A catapult pulls a 32 kg aircraft forward by two steel pegs, one on each side, and this part joins the pegs inside the nose. It lies behind a 9 mm firewall. From the centre of the face that touches the firewall, the side frames' inner faces lie 82 mm to each side. The pegs lie on one axis, 10 mm behind that face. Each has an 11.95 mm spigot 22 mm long, then an M8 end reaching 36 mm in from its shoulder. Outside each frame the peg's 14 mm shank runs through a 2 mm aluminium plate bonded to that frame. These plates take the pull into the frames, so that it does not push the firewall off its glue. The jaws pull each peg with 1.59 kN, 47.5 mm outside the shoulder. Near the frames the belly skin is only 12.5 mm below the peg axis. With no pull on the pegs the part must still stay in place. The yearly need is 60.

The plates on the frames take the forward pull, so the bar has only to take the pegs' bending, and two M6 bolts hold it to the firewall. That allows a plain length of 20 mm square 7075-T6, sawn to 160 mm and drilled. It clears each frame by 2 mm and the belly skin by 2.5 mm.

Each end has a 12 mm bore 23 mm deep for the spigot, then an M8 thread. The spigot takes the peg's bending, so the thread only has to keep the peg in. Even without the plates' help, bearing pressure in the bore peaks near 100 MPa, and 4 mm of wall remains round it.

The bolt holes are 6.6 mm, 28 mm to each side of the middle, clear of the thread drillings. If the bar bent freely from there, 1.59 kN × 99.5 mm = 158 N·m would give 177 MPa across the hole. The alloy yields near 500 MPa.

The model, in CadQuery:

```python
"""Launch bar. The origin is its middle, 10 mm behind the firewall; x points to the left wing, y aft and z up."""

import cadquery as cq

BAR = 20
BAR_HALF = 80
BAR_BOLTS = (28, -28)
PEG_SPIGOT, PEG_THREAD = (12, 22), 14  # the spigot takes the bending off the thread: 450 MPa at 10 g
PEG_ROOT = PEG_SPIGOT[1] + PEG_THREAD

part = (
    cq.Workplane("XY")
    .box(2 * BAR_HALF, BAR, BAR)
    .faces("<Y")
    .workplane(origin=(0, 0, 0))
    .pushPoints([(x, 0) for x in BAR_BOLTS])
    .hole(6.6)
)
for end in (">X", "<X"):
    for d, depth in ((PEG_SPIGOT[0], PEG_SPIGOT[1] + 1), (8, PEG_ROOT + 2), (6.8, PEG_ROOT + 6)):
        part = part.faces(end).workplane(origin=(0, 0, 0)).hole(d, depth)

result = part
```
